- Two of these carry a small cover plate over a hinge link on a wearable frame. A 6 mm cable runs along the link under the cover, tied up against both brackets, with its middle 16.5 mm in from the link's rear face.
- Datum: mid-height of the link, on its flat rear face.
- The face runs from 11 mm below to 11 mm above the datum and has two M4 threads, 5 mm above and below it. A 3 mm plate lies on top, flush with the face.
- Screw heads on both sides leave 12 mm of free width on the face.
- The cover's underside is 35 mm up. Its M3 hole is 10 mm in from the face.
- Each bracket takes knocks of 10 N at the cover, in any direction.
- Indoors, touched by hands and sleeves.
- 20 a year.

This is a strip with a foot, an upright and a flange, so it is laser-cut and bent on the brake, with no tool of its own. Stainless 304 needs no coating where hands touch it.

The free width is 12 mm, and I use 11. At 1.5 mm thick, 10 N at the cover acts 30 mm above the upper screw. Beside that screw's 4.5 mm hole the section modulus is 6.5 × 1.5² / 6 = 2.4 mm³, which gives 123 MPa, below the steel's yield of about 210 MPa.

Just above the link's top plate the upright steps in by 3 mm through two 20° bends. That shortens the flange's lever to the cover's screw from 10.75 to 7.7 mm. The flange is 15 mm long and has a 3.4 mm hole for an M3 screw and nut. The foot ends 10 mm below the datum, inside the link's face.

Square corners, and edges as the laser leaves them, would scratch a hand, catch a sleeve and chafe the cable, which lies along the flange's end. So the strip's four corners are rounded to 2 mm in the blank, and all edges are deburred and rounded by about 0.3 mm before it is bent.

The model, in build123d:

```python
"""Roof bracket, which carries the cover. x points up from the foot's end, 10 mm below the datum; y points in over the link, whose rear face is at y = 0.75; z runs across the strip."""

import math
from build123d import *

def polar(radius, angle, centre=(0, 0)):
    return (centre[0] + radius * math.cos(math.radians(angle)), centre[1] + radius * math.sin(math.radians(angle)))


def heading(a, b):
    return math.degrees(math.atan2(b[1] - a[1], b[0] - a[0]))


def cos(angle):
    return math.cos(math.radians(angle))


def tan(angle):
    return math.tan(math.radians(angle))


CLEAR = {2.5: 2.9, 3: 3.4, 4: 4.5, 5: 5.5, 6: 6.6}
LEAF_H = 22
LEAF_T = 20
LINK_PLATE_T = 3
BRACKET_SCREWS = (-5, 5)
BRACKET_T, BRACKET_W, BRACKET_FOOT, BRACKET_TOP, BRACKET_R, BRACKET_FLANGE = 1.5, 11, 10, 35, 2, 15
JOGGLE, JOGGLE_L = 20, 8  # the brackets step in over the link's top plate
BRACKET_CORNER = 2  # cut in the blank; all edges are deburred and rounded by about 0.3 before bending, which is not drawn
ROOF_SCREW_Y = 0
FLIP = Rot(180, 0, 0)


def profile(corners, plane=Plane.XY):
    """A polygon on a plane; a corner's third number rounds it."""
    area = sum(a[0] * b[1] - a[1] * b[0] for a, b in zip(corners, [*corners[1:], corners[0]]))
    corners = corners if area > 0 else corners[::-1]
    turns = []
    for before, corner, after in zip([corners[-1], *corners], corners, [*corners[1:], corners[0]]):
        way_in, way_out = heading(before, corner), heading(corner, after)
        angle = (way_out - way_in + 180) % 360 - 180
        radius = corner[2] if len(corner) > 2 else 0
        back = radius * abs(math.tan(math.radians(angle / 2)))
        middle = polar(math.copysign(radius / cos(angle / 2) - radius, angle), way_in + angle / 2 + 90, corner)
        turns.append((polar(-back, way_in, corner), middle, polar(back, way_out, corner)))
    with BuildSketch() as sketch:
        with BuildLine():
            for (start, middle, end), (next_start, _, _) in zip(turns, [*turns[1:], turns[0]]):
                if math.dist(start, end) > 1e-4:
                    ThreePointArc(start, middle, end)
                if math.dist(end, next_start) > 1e-4:
                    Line(end, next_start)
        make_face()
    return plane * sketch.sketch


def bore(diameter, places, plane=Plane.XY, depth=None, lead_in=0):
    """Holes square to a plane: through all, or to a depth below it (above, if negative)."""
    for place in places:
        mouth = plane.location * Pos(*place) * (FLIP if depth and depth < 0 else Pos())
        with Locations(mouth):
            if depth is None:
                Cylinder(diameter / 2, 1000, mode=Mode.SUBTRACT)
            else:
                Cylinder(diameter / 2, abs(depth), align=(Align.CENTER, Align.CENTER, Align.MAX), mode=Mode.SUBTRACT)
            if lead_in:
                Cone(diameter / 2, diameter / 2 + lead_in, lead_in, align=(Align.CENTER, Align.CENTER, Align.MAX), mode=Mode.SUBTRACT)


def walk(route):
    """Where a strap's route ends, and its heading there."""
    at, way = (0, 0), 0
    for move in route:
        if isinstance(move, tuple):
            radius, angle = move
            left = math.copysign(90, angle)
            at = polar(radius, way + angle - left, polar(radius, way + left, at))
            way += angle
        else:
            at = polar(move, way, at)
    return at, way


def skew_of(move):
    return move[2] if isinstance(move, tuple) and len(move) > 2 else 0


def part_of(move, share):
    return (move[0], share * move[1], skew_of(move)) if isinstance(move, tuple) else share * move


def along(route):
    """The frame at a route's end: x along the strap, y to its left, z across it."""
    frame = Pos()
    for move in route:
        if isinstance(move, tuple):
            left, skew = math.copysign(move[0], move[1]), skew_of(move)
            frame *= Rot(0, skew, 0) * Pos(0, left, left * math.radians(move[1]) * tan(skew)) * Rot(0, 0, move[1]) * Pos(0, -left) * Rot(0, -skew, 0)
        else:
            frame *= Pos(move, 0)
    return frame


def rectangle(xs, ys, corner=0):
    return [(x, y, corner) for x, y in ((xs[0], ys[0]), (xs[1], ys[0]), (xs[1], ys[1]), (xs[0], ys[1]))]


def run_of(move, corners):
    """A (y, z) section, carried through one move without skew."""
    with BuildPart() as part:
        if isinstance(move, tuple):
            left = math.copysign(1, move[1])
            revolve(profile(corners, Plane.YZ), Axis((0, left * move[0], 0), (0, 0, left)), abs(move[1]))
        else:
            extrude(profile(corners, Plane.YZ), move)
    return part.part


def band(route, width, thickness, mitres=(0, 0)):
    """A strap that follows its route from the origin; mitres skew its two ends."""
    skews = [mitres[0], *map(skew_of, route), mitres[1]]
    with BuildPart() as part:
        for k, move in enumerate(route):
            start, skew = along(route[:k]), skew_of(move)
            section = rectangle((-thickness / 2, thickness / 2), (-width / 2 / cos(skew), width / 2 / cos(skew)))
            if skew:
                loft([profile(section, Plane(start * along([part_of(move, n / 12)]) * Rot(0, skew, 0) * Plane.YZ.location)) for n in range(13)])
            elif isinstance(move, tuple):
                add(start * run_of(move, section))
            else:
                near, far = (width / 2 * tan(skews[n]) for n in (k, k + 2))
                outline = [(-near, -width / 2), (move - far, -width / 2), (move + far, width / 2), (near, width / 2)]
                extrude(profile(outline, Plane(start * Pos(0, thickness / 2) * Plane.XZ.location)), thickness)
    return part.part


LEAF_OUT = LEAF_T / 2
BRACKET_BEND_R = BRACKET_R + BRACKET_T / 2
BRACKET_ROUTE = [BRACKET_FOOT + LEAF_H / 2 + LINK_PLATE_T, (BRACKET_BEND_R, JOGGLE), JOGGLE_L, (BRACKET_BEND_R, -JOGGLE)]
BRACKET_STEP = walk(BRACKET_ROUTE)[0]
BRACKET_ROUTE += [BRACKET_FOOT + BRACKET_TOP - BRACKET_T - BRACKET_R - BRACKET_STEP[0], (BRACKET_BEND_R, 90), BRACKET_FLANGE - BRACKET_T - BRACKET_R]
ROOF_HOLE = LEAF_OUT + BRACKET_T / 2 - ROOF_SCREW_Y

with BuildPart() as part:
    add(band(BRACKET_ROUTE, BRACKET_W, BRACKET_T))
    foot_end, flange_end = part.faces().sort_by(Axis.X)[0], part.faces().sort_by(Axis.Y)[-1]
    fillet([*foot_end.edges().filter_by(Axis.Y), *flange_end.edges().filter_by(Axis.X)], BRACKET_CORNER)
    bore(CLEAR[4], [(BRACKET_FOOT + z, 0) for z in BRACKET_SCREWS], Plane.XZ)
    bore(CLEAR[3], [(ROOF_HOLE, 0)], Plane.YZ)

result = part.part
```
